- Joins one solid wire to a circuit board without stripping it, and must stay gas-tight.
- Heights are from the jack's front face.
- Wire: copper 0.405 to 0.644 mm (26 to 22 AWG), 1.0 to 1.5 over insulation. It is pushed down square to the part with up to 25 N, and rests with its centre at 21.0 to 21.25.
- Board: top at 12.8, thickness 1.6, plated hole Ø0.7; soldered.
- Neighbouring terminals stand 2.7 away in the same plane.
- A plastic deck from 18 to 19.2 can back both edges.
- The part that carries the wire has its ceiling at 25.2.
- Rewired 20 times; 1.5 A.
- 4,000,000 a year, eight to a jack.

The joint needs two springs that cut the insulation and then keep squeezing the copper. One flat fork of tinned phosphor bronze, 0.4 thick, does both, and without bends it is cheap to stamp by the million.

The slot is 0.32 wide, so even 0.405 copper spreads it. It is 5.4 long below the mouth, which gives tines soft enough for 0.644 copper as well. They taper from a full width of 2.3 to 1.8 at the top. At 2.7 pitch, 2.3 leaves 0.4 between terminals.

A V-shaped mouth 1.3 wide centres the wire. The straight slot begins at 22.2, and the copper comes to rest at least 0.6 below that.

Shoulders 1.6 wide bear on the board and take the 25 N. The tail is 0.62 × 0.4, 0.74 across its corners, so it bites into the 0.7 hole and stands upright for soldering.

The model, in FreeCAD:

```python
"""IDC terminal."""

import FreeCAD as App
import Part
from FreeCAD import Vector

BOARD_Z = 11.2
BOARD_T = 1.6
BOARD_TOP = BOARD_Z + BOARD_T
TAIL_OUT = 0.4
TAIL_POINT = 0.15
IDC_T = 0.4
IDC_TOP = 22.8
IDC_TAIL_W, IDC_STEM_W, IDC_W, IDC_TIP_W = 0.62, 1.6, 2.3, 1.8  # the tail's corners bite into its hole and keep the blade upright
IDC_STEM_Z, IDC_WIDE_Z = 14.8, (15.6, 19.3)
IDC_SLOT, IDC_SLOT_Z, IDC_MOUTH, IDC_MOUTH_Z = 0.32, 16.8, 1.3, 22.2  # the wire comes to rest well past the mouth, in the straight slot


def flipped(points, side=-1):
    return [(side * x, *rest) for x, *rest in points]


def idc_outline():
    """An insulation displacement contact in y and z: tail, shoulders, stem and a fork of long tapered tines."""
    half = [(IDC_TAIL_W / 2 - TAIL_POINT, BOARD_Z - TAIL_OUT), (IDC_TAIL_W / 2, BOARD_Z), (IDC_TAIL_W / 2, BOARD_TOP), (IDC_STEM_W / 2, BOARD_TOP, 0.2),
            (IDC_STEM_W / 2, IDC_STEM_Z), *[(IDC_W / 2, z) for z in IDC_WIDE_Z], (IDC_TIP_W / 2, IDC_TOP, 0.2),
            (IDC_MOUTH / 2, IDC_TOP), (IDC_SLOT / 2, IDC_MOUTH_Z), (IDC_SLOT / 2, IDC_SLOT_Z, 0.15)]
    return half + flipped(half[::-1])


points = idc_outline()
outline = Part.makePolygon([Vector(-IDC_T / 2, p[0], p[1]) for p in points + points[:1]])
idc = Part.Face(outline).extrude(Vector(IDC_T, 0, 0))

# a third number rounds that corner
for y, z, radius in (p for p in points if len(p) > 2):
    corner = min(idc.Edges, key=lambda e: e.CenterOfMass.distanceToPoint(Vector(0, y, z)))
    idc = idc.makeFillet(radius, [corner])

result = idc
Part.show(result)
```
